Forty times a year we need the wheel of a worm drive that turns an instrument on a vacuum chamber. Heights count from the worm's axis, 115 mm from the wheel's. The worm is hardened stainless steel, single-start, right-hand, module 2, 26.5 mm in pitch diameter; each turn must advance the wheel 3.6 degrees. The rotor centres the wheel on 141.98 mm and carries it at +0.5 mm, with eight M3 threads and a 4 mm pin on a 150.4 mm circle; the pin stands 2.1 mm above that level, 11.25 degrees anticlockwise from a thread as seen from above. An instrument flange, 152 mm across, rests on the rotor at +6 mm. A scale with a 160 mm bore and four M2.5 screws on 181 mm lies at +15.1 mm. A fixed ring of 190 mm reaches up to -0.5 mm; a guard, 214 mm inside, has its floor at -9 mm. Torque is 30 N m, or 190 in a jam.

At 3.6 degrees a turn, a single-start worm needs 100 teeth. Aluminium bronze CuAl10 slides well on the hard steel worm and bears high tooth pressure. The blank is turned, and the teeth are hobbed on an arbor in its pilot bore, so they run true to the rotor.

Hobbed straight through, a tooth would touch the worm only at a point. A band 3.9 mm wide, lapped up to 0.05 mm deep, wraps the worm and gives a line of contact.

The toothed rim, bored to 191.5 mm, hangs around the fixed ring. The floor ends 0.5 mm below the rotor's face, so the instrument's flange rests on the rotor alone; the screw heads under it are sunk. A 158 mm recess leaves 3 mm around the flange.

A jam asks 190 N m / 75.2 mm = 2.5 kN of the screws' grip. What they cannot hold falls on the pin, in a radial slot that leaves centring to the pilot.

CAD program (CadQuery, mm):

```python
"""Worm wheel. Origin at mid face, a tooth on +x. The teeth are hobbed straight through, and a lapped band wraps the worm in place of a throat"""

from math import asin, atan, atan2, cos, degrees, hypot, pi, radians, sin, sqrt, tan
import cadquery as cq

PITCH = {2: 0.4, 2.5: 0.45, 3: 0.5, 4: 0.7, 5: 0.8, 6: 1, 8: 1.25}
TAP_DRILL = {2: 1.6, 2.5: 2.05, 3: 2.5, 4: 3.3, 5: 4.2, 8: 6.8}
TAP_DEPTH = {2: 5, 2.5: 7, 3: 8, 4: 8.5, 5: 7.5, 8: 12}
CLEAR = {2: 2.4, 2.5: 2.9, 3: 3.4, 4: 4.5, 5: 5.5}
SLOTTED_HEAD = 2.1  # countersunk heads of ISO 2009, in thread diameters
DRILL_POINT = 118
EDGE = 0.4
SPACER_PLAY = 0.05
MAIN_W = 8
MAIN_Z = 30.5
INNER_CLAMP_T = 4
DRIVE_PIN_D = 4
DRIVE_SLOT_L = 6
DRIVE_SLOT_DEPTH = 3
CLAMP_Z = MAIN_Z + MAIN_W
FACE_D = 142
MODULE, TEETH, PRESSURE_ANGLE, BACKLASH = 2, 100, 20, 0.05
CENTRES, WORM_Z, WORM_PITCH_D = 115, 42, 26.5
HELIX = degrees(asin(MODULE / WORM_PITCH_D))
AXIAL_MODULE = MODULE / cos(radians(HELIX))
AXIAL_ANGLE = degrees(atan(tan(radians(PRESSURE_ANGLE)) / cos(radians(HELIX))))
WORM_LEAD = pi * AXIAL_MODULE
WORM_D = WORM_PITCH_D + 2 * MODULE
WHEEL_PITCH_R = AXIAL_MODULE * TEETH / 2
WHEEL_SHIFT = (CENTRES - WORM_PITCH_D / 2 - WHEEL_PITCH_R) / MODULE
WHEEL_D = 2 * (WHEEL_PITCH_R + (1 + WHEEL_SHIFT) * MODULE)
FLANK_END_R, GAP_ROOT_R = WORM_D / 2 + 0.1, WORM_D / 2 + 0.45  # the wheel's teeth, from the worm's axis
LAP_DEPTH = 0.05  # of the band that is lapped into each hobbed flank
LAP_BAND = sqrt(8 * LAP_DEPTH * WORM_PITCH_D / 2 / sin(radians(PRESSURE_ANGLE)))
WHEEL_FACE = 14
WHEEL_RIM_BORE = 191.5
WHEEL_CROWN_D = 196
WHEEL_RECESS_D, WHEEL_FLOOR_Z, WHEEL_CIRCLE, WHEEL_SCREWS = 158, 47.5, 150.4, 8
WHEEL_SEAT_Z = CLAMP_Z + INNER_CLAMP_T
SHEET_T = 1.9
SCALE_TOP_Z = 59
SCALE_BORE = 160
SCALE_Z = SCALE_TOP_Z - SHEET_T
DOT_CIRCLE = 181
SCALE_SCREWS = 4
RUN = 0.04


def polar(r, angle):
    return r * cos(radians(angle)), r * sin(radians(angle))


def point_depth(d):
    return d / 2 / tan(radians(DRILL_POINT / 2))


def drill_depth(d):
    """A blind thread is drilled three pitches deeper than it is tapped."""
    return TAP_DEPTH[d] + 3 * PITCH[d]


def tapped_hole(d):
    core, depth, drilled = TAP_DRILL[d], TAP_DEPTH[d], drill_depth(d)
    outline = [(0, 1), (d / 2, 1), (d / 2, -depth), (core / 2, -depth), (core / 2, -drilled), (0, -drilled - point_depth(core))]
    return cq.Workplane("XZ").polyline(outline).close().revolve(360, (0, 0), (0, 1)).val()


def flank_point(depth, z, side):
    """Where a point of the worm's flank, at this depth toward the wheel and this height from the worm's axis, touches the wheel as both turn."""
    r, slope, advance = hypot(depth, z), tan(radians(AXIAL_ANGLE)), WORM_LEAD / (2 * pi)
    station = side * (WORM_LEAD / 4 + BACKLASH / 2 - (r - WORM_PITCH_D / 2) * slope) + advance * atan(z / depth)
    contact = (depth + WHEEL_PITCH_R - CENTRES) / (side * slope * depth / r + advance * z / r ** 2)
    turn = atan2(contact, CENTRES - depth) + (station - contact) / WHEEL_PITCH_R
    return cq.Vector(*polar(hypot(CENTRES - depth, contact), degrees(turn)))


def gap_section(z):
    """A gap of the wheel at this height from mid face. In the lapped band it is the room that the worm's thread sweeps; beyond, it follows the hob's helix."""
    rim, lapped = CENTRES - WHEEL_D / 2 - EDGE, max(-LAP_BAND / 2, min(z, LAP_BAND / 2))
    twist = degrees((z - lapped) * tan(radians(HELIX)) / WHEEL_PITCH_R)
    left, right = ([flank_point(depth, lapped, side) for depth in (FLANK_END_R, (FLANK_END_R + rim) / 2, rim)] for side in (-1, 1))
    root = (left[0] + right[0]) * 0.5 - cq.Vector(GAP_ROOT_R - FLANK_END_R, 0)
    return (
        cq.Workplane("XY", origin=(0, 0, z))
        .moveTo(left[2].x, left[2].y)
        .threePointArc(left[1], left[0])
        .threePointArc(root, right[0])
        .threePointArc(right[1], right[2])
        .close()
        .rotate((0, 0, 0), (0, 0, 1), twist)
        .val()
    )


def tooth_gap():
    """One gap of the wheel, on +x, with backlash and root clearance."""
    band, end = LAP_BAND / 2, WHEEL_FACE / 2 + EDGE
    below, lapped, above = (
        cq.Solid.makeLoft([gap_section(z) for z in levels])
        for levels in ((-end, -band), (-band, 0, band), (band, end))
    )
    return below.fuse(lapped, above).clean()


def wheel_blank():
    """Half section (radius, level) of the wheel before its teeth are cut; a lip centres the scale."""
    r, low, high = WHEEL_D / 2, WORM_Z - WHEEL_FACE / 2, WORM_Z + WHEEL_FACE / 2
    lip, lip_z = SCALE_BORE / 2 - SPACER_PLAY, SCALE_TOP_Z - EDGE
    return [(WHEEL_RIM_BORE / 2, low), (r, low), (r, high), (WHEEL_CROWN_D / 2, high), (WHEEL_CROWN_D / 2, SCALE_Z),
            (lip, SCALE_Z), (lip, lip_z), (WHEEL_RECESS_D / 2, lip_z), (WHEEL_RECESS_D / 2, WHEEL_FLOOR_Z), (FACE_D / 2, WHEEL_FLOOR_Z),
            (FACE_D / 2, WHEEL_SEAT_Z + EDGE), (FACE_D / 2 + EDGE, WHEEL_SEAT_Z), (WHEEL_RIM_BORE / 2, WHEEL_SEAT_Z)]


def drive_slot():
    """Radial slot under the wheel. The screws' grip carries the torque, the pin keeps the wheel from creeping, and the pilot alone centres"""
    return (
        cq.Workplane("XY", origin=(0, 0, WHEEL_SEAT_Z - WORM_Z))
        .center(WHEEL_CIRCLE / 2, 0)
        .slot2D(DRIVE_SLOT_L, DRIVE_PIN_D + RUN)
        .extrude(DRIVE_SLOT_DEPTH)
        .rotate((0, 0, 0), (0, 0, 1), 90 / WHEEL_SCREWS)
    )


gap = tooth_gap()
gaps = cq.Workplane("XY").polarArray(0, 180 / TEETH, 360, TEETH).eachpoint(lambda place: gap.moved(place))

scale_hole = tapped_hole(2.5)
scale_holes = (
    cq.Workplane("XY", origin=(0, 0, SCALE_Z - WORM_Z))
    .polarArray(DOT_CIRCLE / 2, 0, 360, SCALE_SCREWS)
    .eachpoint(lambda place: scale_hole.moved(place))
)

wheel = (
    cq.Workplane("XZ")
    .polyline([(r, z - WORM_Z) for r, z in wheel_blank()])
    .close()
    .revolve(360, (0, 0), (0, 1))
    .cut(gaps)
    .copyWorkplane(cq.Workplane("XY", origin=(0, 0, WHEEL_FLOOR_Z - WORM_Z)))
    .polarArray(WHEEL_CIRCLE / 2, 0, 360, WHEEL_SCREWS)
    .cskHole(CLEAR[3], SLOTTED_HEAD * 3, 90)
    .cut(scale_holes)
    .cut(drive_slot())
)

result = wheel
```
